The white right flank of a robot's body, which should suggest a resting arm. Datum: floor centre; x right, y rear, z up.

- Skin at z 400 / 520 / 750 / 902: half width 128.5 / 129 / 121 / 111.5; front y −119 / −116 / −76 / 14; rear y 125 / 112 / 91 / 75. The arm may stand 15 mm proud.
- Borders: waist ring at z 400, with its own lip inside the shell; back cover at x 97.7 up to z 840, and above it the black shoulder's inner wall, whose outer side is at x 95.9 to 96.6; black front parts along (y, z) −121, 458; −69, 550; −47, 749; −22, 861; 50, 906, among them the chest panel from z 492 to 749; below that line the left shell at x 0. No gap may show through.
- Fixing: a column's rear face, y 44; 3.5 mm screws at x 87, z 430, 620, 735. The shell arrives from the side.
- Loudspeaker, 52 mm square, front at (124, 29, 508), four screws at 42 mm pitch.
- Sensor, 29.6 x 15.6 mm with a rim 1.8 mm thick and a body of 24.6 x 10.6 mm behind it, flush at y −7, z 430.
- Knocks by visitors; no structural load. 1,000 a year.

A curved, glossy cover with built-in fixings, 1,000 times a year, calls for injection moulding. ABS takes knocks and colour well. The wall is 2.5 mm, and the mould opens sideways, the way the shell is fitted. The front seam has 0.8° of draft for that.

The arm is a raised pad, up to about 12 mm proud, moulded in one with the flank. Its lower end holds the grille: 2.6 mm holes at 5 mm pitch within a 23 mm radius. Behind it a round collar seals the loudspeaker to the wall, and four bosses take its screws.

Three tabs lie on the column's rear face. Their slots are open inward, so the shell slides in from the side and the screws clamp it from behind.

A butt joint would show light, so the edge runs on 3 mm as a thinned tongue under the chest panel, and another goes under the left shell. The waist ring brings its own lip. The other seams are butt joints, which alone would miss the brief: a 0.6 mm gap would stay open along the back cover, along the black parts below z 505 and above z 742, and at the left shell from z 403 to 406 and from z 450 to 458, and one of 1.4 to 2.1 mm behind the shoulder above z 840. So a black foam strip, 10 mm wide and 3 mm thick, which the program doesn't draw, lies behind all of these from z 403 up, above the waist ring's lip. It is glued inside whichever part is fitted first and reaches 3 mm past it. This shell carries it, except along the black shoulder, which is in place before: there it is asked of the shoulder's designer, and near the top, where the black rim is less than 7 mm high inside, it folds up under the roof. Behind the shoulder it would stick out of the back that way, so there it goes on the outer side of the black wall, flush with the wall's rear edge, and the shell's edge squeezes it to 1.4 to 2.1 mm. Two level ribs, 1.5 mm thick, stiffen the flank between the tabs; at 60% of the wall they should hardly show outside. The sensor gets a shallow seat with a smaller opening through it. The seat is 1.5 to 2 mm deep on the curved skin, so the sensor's rim lies within 0.3 mm of the skin; in a seat 0.8 mm shallower it would stand 0.6 to 1.1 mm proud. Such a depth alone would leave only 0.5 mm of wall in places, so the wall behind the seat grows inward by 0.8 mm and 1.3 mm is left.

CAD program (build123d, mm):

```python
"""Right side shell."""

import functools
import math
from bisect import bisect
from itertools import accumulate
from build123d import *

TORSO = [(400, 128.5, -119, 125, 3.2, 3.1, 8), (440, 128.5, -120, 120, 3.3, 3.4, 14), (475, 129, -122, 116, 3.6, 3.7, 20),
         (520, 129, -116, 112, 4, 4, 25), (640, 125.5, -96, 101, 4.6, 4.5, 28), (750, 121, -76, 91, 5.5, 5, 28),
         (810, 118, -60, 85, 6, 5.5, 28), (858, 115.5, -38, 80, 7, 6, 28), (887, 113.5, -10, 77, 7.5, 7, 36),
         (902, 111.5, 14, 75, 8, 7, 46), (911, 108, 42, 73, 8, 7, 57)]
BLACK_EDGE = [(-140, 443), (-121, 458), (-105, 470), (-91, 481), (-80, 495), (-74, 515), (-69, 550), (-64, 595), (-58, 650), (-53, 700),
              (-47, 749), (-38, 810), (-32, 838), (-22, 861), (-2, 885), (22, 900), (50, 906), (75, 907), (120, 907)]
PAD = [(-9, -2, -3), (0, 0, 0), (4, 2, 5), (7, 5.5, 12), (9.5, 11, 22), (11, 18, 34)]
PAD_ORIGIN, PAD_LEAN = (129, 0, 520), 2.4
PAD_FOOT, PAD_TIP = (28, -28, 43), (36, 304, 27)  # the round ends: y, height over the origin, radius
WALL = 2.5
SEAM, SEAM_DRAFT = 0.6, 0.8  # the draft where the side shells meet in front
LAP, LAP_LEAF, LAP_PLAY = 3, 1.2, 0.15  # a lapped seam: how far the inner leaf runs on, the outer leaf's thickness, the play between them
CHEST_LAP = (505, 742)
FRONT_LAP = (406, 450)  # where neither lap runs, a black foam strip, 10 x 3, closes the seam from inside
RIB, RIB_HIGH, RIB_DRAFT = 1.5, 6, 0.55
SIDE_RIBS = (575, 648)
WAIST_TOP = 400
BACK_HALF = 97.7
SPEAKER_AT, SPEAKER_PITCH, GRILLE_R = (124, 29, 508), 42, 23
SPEAKER_COLLAR = (49.6, 53.4)  # it seals the loudspeaker to its grille
INSERT_AT, INSERT = (-7, 430), (30, 16)
PIVOT_Y = 24
UPRIGHT = (20, 40, 2.5)
UPRIGHT_X = 87
TAB_Z = (430, 620, 735)
PILOT, SMALL_PILOT = 2.8, 2.3  # for tapping screws of 3.5 and 2.9


def polar(r, angle):
    return r * math.cos(math.radians(angle)), r * math.sin(math.radians(angle))


def corners(pitch, centre=(0, 0)):
    return [(centre[0] + i * pitch[0] / 2, centre[1] + j * pitch[1] / 2) for i in (-1, 1) for j in (-1, 1)]


def between(rows, t):
    """The row at t, on curves that pass through the given rows and never overshoot; straight on past the ends."""
    last = len(rows) - 1
    rate = lambda i: [(v - u) / (rows[i + 1][0] - rows[i][0]) for u, v in zip(rows[i], rows[i + 1])]
    slope = lambda i: rate(0) if i == 0 else rate(i - 1) if i == last else [2 * p * q / (p + q) if p * q > 0 else 0 for p, q in zip(rate(i - 1), rate(i))]
    if not rows[0][0] <= t <= rows[last][0]:
        i = 0 if t < rows[0][0] else last
        return [v + p * (t - rows[i][0]) for v, p in zip(rows[i], slope(i))]
    k = min(bisect([r[0] for r in rows], t) - 1, last - 1)
    h = rows[k + 1][0] - rows[k][0]
    u = (t - rows[k][0]) / h
    return [(1 + 2 * u) * (1 - u) ** 2 * a + u * (1 - u) ** 2 * h * p + u * u * (3 - 2 * u) * b + u * u * (u - 1) * h * q
            for a, b, p, q in zip(rows[k], rows[k + 1], slope(k), slope(k + 1))]


SKIN_WAYS = (0, -1, 1, -1, 0, 0, 0)


def inset(rows, t, wall, ways=SKIN_WAYS):
    """The row at t, moved square to the surface by the wall."""
    return [v + way * wall * math.hypot(1, (b - a) / 2) for v, way, a, b in zip(between(rows, t), ways, between(rows, t - 1), between(rows, t + 1))]


def around(row, angle):
    """The point of a skin row in that direction: 0 is right, 90 is back."""
    z, half, front, back, n_front, n_back, mid = row
    c, s = polar(1, angle)
    n, deep = (n_back, back - mid) if s > 0 else (n_front, mid - front)
    r = (abs(c) ** n + abs(s) ** n) ** (-1 / n)
    return Vector(half * r * c, mid + deep * r * s, z)


def skin_point(rows, x, z, wall=0, back=False):
    """The point of the front, or the back, at x and z."""
    _, half, front, rear, n_front, n_back, mid = inset(rows, z, wall)
    n, edge = (n_back, rear) if back else (n_front, front)
    return Vector(x, mid + (edge - mid) * (1 - (abs(x) / half) ** n) ** (1 / n), z)


def leaning(origin, lean):
    """A plane on the right flank that leans in toward the top; its x runs to the back, its y up."""
    c, s = polar(1, lean)
    return Plane(origin, x_dir=(0, 1, 0), z_dir=(c, 0, s))


UP = (0, 0, 1)
RIGHT = (1, 0, 0)
LEFT = (-1, 0, 0)
BACK = (0, 1, 0)
PAD_PLANE = leaning(PAD_ORIGIN, PAD_LEAN)
INSERT_SEAT = Plane((TORSO[1][1] - 2, *INSERT_AT), x_dir=BACK, z_dir=RIGHT)  # so deep that the sensor's rim of 1.8 lies flush
TAB_Y = PIVOT_Y + UPRIGHT[1] / 2
TAB_T = 2


def lofted(rows, outline, ways, wall, start, end, count):
    """A smooth solid through the rows' outlines, taken at even steps along the surface."""
    fine = [start + (end - start) * k / 200 for k in range(201)]
    sizes = [[v for i, v in enumerate(between(rows, t)) if i == 0 or ways[i]] for t in fine]
    run = [0, *accumulate(math.hypot(b[0] - a[0], max(abs(v - u) for u, v in zip(a[1:], b[1:]))) for a, b in zip(sizes, sizes[1:]))]
    steps = [between(list(zip(run, fine)), run[-1] * k / (count - 1))[1] for k in range(count)]
    return Solid.make_loft([outline(inset(rows, t, wall, ways)) for t in steps])


def girth(row, draft=0.0):
    """A skin row as a closed line. With draft, the middle of its front leans away toward the right."""
    lean = lambda p: p + (0, (p.Y < 0) * p.X * math.tan(math.radians(draft)) * math.exp(-((p.X / 60) ** 2)), 0)
    return Wire([Edge.make_spline([lean(around(row, 90 + 9 * k)) for k in range(40)], periodic=True, parameters=list(range(41)))])


def slab(x=(-400, 400), y=(-400, 400), z=(-400, 1200)):
    return Solid.make_box(x[1] - x[0], y[1] - y[0], z[1] - z[0], Plane((x[0], y[0], z[0])))


def rod(plane, d, start, end, draft=0.0):
    """A round bar along a plane's z that widens toward its end by the draft."""
    if not draft:
        return Solid.make_cylinder(d / 2, end - start, plane.offset(start))
    return Solid.make_cone(d / 2, d / 2 + (end - start) * math.tan(math.radians(draft)), end - start, plane.offset(start))


def bar(plane, size, radius, start, end):
    """A bar with round corners along a plane's z; with half its height as radius, a pill."""
    with BuildSketch(plane.offset(start)) as outline:
        SlotOverall(*size) if radius >= size[1] / 2 else RectangleRounded(*size, radius)
    return Solid.extrude(outline.sketch.face(), plane.z_dir * (end - start))


def on(plane, u, v=0):
    return Plane(plane.from_local_coords((u, v, 0)), plane.x_dir, plane.z_dir)


def add_bosses(seats, way, within, d=7, pilot=PILOT):
    """Screw bosses from their seats to the wall, cored down to it."""
    for seat in seats:
        plane = Plane(seat, z_dir=way)
        reach = min(t for p, _ in within.find_intersection_points(Axis(seat, way)) if (t := (p - plane.origin).dot(plane.z_dir)) > 1)
        add(rod(plane, d, 0, reach + 6, 0.6) & within)
        add(rod(plane, pilot, 0, reach - 1.2, -0.55), mode=Mode.SUBTRACT)


def rib(start, end, way, back=12, reach=12):
    """A drafted blade whose root runs from start to end. It stands so far along the way, and reaches back into the wall."""
    start, end = Vector(start), Vector(end)
    along = (end - start).normalized()
    across = along.cross(Vector(way)).normalized()
    up, half = across.cross(along), lambda h: RIB / 2 - h * math.tan(math.radians(RIB_DRAFT))
    section = Wire.make_polygon([start + up * h + across * (s * half(h)) for s, h in ((-1, -back), (1, -back), (1, reach), (-1, reach))])
    return Solid.extrude(Face(section), end - start)


def perforations(plane, radius, d, pitch, start, end):
    spots = [(pitch * (i + j / 2), pitch * j * math.sqrt(3) / 2) for i in range(-9, 10) for j in range(-9, 10)]
    return [rod(on(plane, *p), d, start, end) for p in spots if math.hypot(*p) <= radius]


@functools.cache
def torso_body(wall=0.0, draft=0.0):
    return lofted(TORSO, lambda row: girth(row, draft), SKIN_WAYS, wall, WAIST_TOP - 8 - wall, TORSO[-1][0] - wall, 36)


@functools.cache
def black_zone(grow=0.0, lift=0.0):
    """All that lies before and above the black edge."""
    points = [Vector(-300, y + grow * 0.8, z - grow * 0.8 + lift) for y, z in BLACK_EDGE]
    rest = [points[-1], Vector(-300, points[-1].Y, 1000), Vector(-300, points[0].Y, 1000), points[0]]
    return Solid.extrude(Face(Wire([Edge.make_spline(points), *(Edge.make_line(p, q) for p, q in zip(rest, rest[1:]))])), (600, 0, 0))


@functools.cache
def pad_body(wall=0.0):
    def outline(row):
        h, side, end = row
        (a, ra), (b, rb) = [(Vector(y, z + way * (end - side), h), r - side) for (y, z, r), way in ((PAD_FOOT, 1), (PAD_TIP, -1))]
        along, turn = (b - a).normalized(), math.degrees(math.acos((ra - rb) / (b - a).length))
        left, right = along.rotate(Axis.Z, turn), along.rotate(Axis.Z, -turn)
        return PAD_PLANE * Wire([Edge.make_three_point_arc(a + left * ra, a - along * ra, a + right * ra), Edge.make_line(a + right * ra, b + right * rb),
                                 Edge.make_three_point_arc(b + right * rb, b + along * rb, b + left * rb), Edge.make_line(b + left * rb, a + left * ra)])
    return lofted(PAD, outline, (0, 1, 1), wall, PAD[0][0] - 2 * wall, PAD[-1][0] - wall, 12)


@functools.cache
def flank_body(wall=0.0):
    return torso_body(wall, SEAM_DRAFT) + pad_body(wall)


def shell_tab(z):
    """A forked tab that lies on the back of an upright."""
    with BuildPart() as tab:
        with BuildSketch(Plane.XY.offset(z - 20)):
            Polygon((80, TAB_Y + 0.15), (145, TAB_Y - 0.45), (145, TAB_Y + TAB_T + 0.5), (80, TAB_Y + TAB_T), align=None)
        extrude(amount=40)
        with BuildSketch(Plane.XZ.offset(-TAB_Y + 2)):
            Polygon((80, z - 8), (145, z - 16), (145, z + 16), (80, z + 8), align=None)
            with Locations((UPRIGHT_X - 10, z)):
                SlotCenterToCenter(20, 3.8, mode=Mode.SUBTRACT)
        extrude(amount=-8, mode=Mode.INTERSECT)
    return tab.part


@functools.cache
def side_shell_blank():
    """What both side shells share. Its front edge runs on under the chest panel."""
    speaker = Plane(SPEAKER_AT, x_dir=UP, z_dir=RIGHT)
    with BuildPart() as shell:
        add(flank_body() & slab(x=(-LAP, 200), z=(WAIST_TOP + SEAM / 2, 1000)))
        add(flank_body(WALL), mode=Mode.SUBTRACT)
        tongue = (torso_body(LAP_LEAF + LAP_PLAY, SEAM_DRAFT) & slab(x=(0, 200), z=CHEST_LAP)) - black_zone(-LAP)
        add([black_zone(SEAM / 2) - tongue, slab(x=(-10, BACK_HALF + SEAM / 2), y=(0, 200))], mode=Mode.SUBTRACT)
        add([shell_tab(z) & flank_body(WALL / 2) for z in TAB_Z])
        add([(rib((132, -40, z), (132, 72, z), LEFT, 10, 22) & flank_body(WALL / 2)) - torso_body(WALL + RIB_HIGH - 2) for z in SIDE_RIBS])
        add((rod(speaker, SPEAKER_COLLAR[1], 0, 20, RIB_DRAFT) - rod(speaker, SPEAKER_COLLAR[0], -1, 21, -RIB_DRAFT)) & flank_body(WALL / 2))
        seats = [(SPEAKER_AT[0], *p) for p in corners((SPEAKER_PITCH, SPEAKER_PITCH), SPEAKER_AT[1:])]
        add_bosses(seats, RIGHT, flank_body(WALL / 2), 6.6, SMALL_PILOT)
        add(perforations(speaker, GRILLE_R, 2.6, 5, 8, 25), mode=Mode.SUBTRACT)
        add(bar(INSERT_SEAT, (INSERT[0] + 4, INSERT[1] + 4), 6.5, -1.3, 0.5))  # the wall grows inward behind the sensor's seat
        add([bar(INSERT_SEAT, INSERT, 4.5, 0, 5), bar(INSERT_SEAT, (INSERT[0] - 5, INSERT[1] - 5), 2, -5, 1)], mode=Mode.SUBTRACT)
    return shell.part


def front_lap(grow=0.0):
    """Where the right side shell runs on inside the left one."""
    low, high = FRONT_LAP[0] - 2 * grow, FRONT_LAP[1] + 2 * grow
    face = lambda z: [(x, skin_point(TORSO, 0, z, LAP_LEAF + LAP_PLAY - grow).Y - x * 0.02 + deep, z) for x, deep in ((-LAP + 0.5 - 3 * grow, 0), (1, 0), (1, 6), (-LAP + 0.5 - 3 * grow, 6))]
    return Solid.make_loft([Wire.make_polygon(face(low + (high - low) * k / 4)) for k in range(5)])


side = 1

with BuildPart() as shell:
    add(side_shell_blank())
    beyond_seam = slab(x=(-10, SEAM / 2))
    add(beyond_seam - front_lap() if side > 0 else beyond_seam + front_lap(LAP_PLAY).mirror(Plane.YZ), mode=Mode.SUBTRACT)
    if side < 0:
        mirror(about=Plane.YZ, mode=Mode.REPLACE)

result = shell.part
```
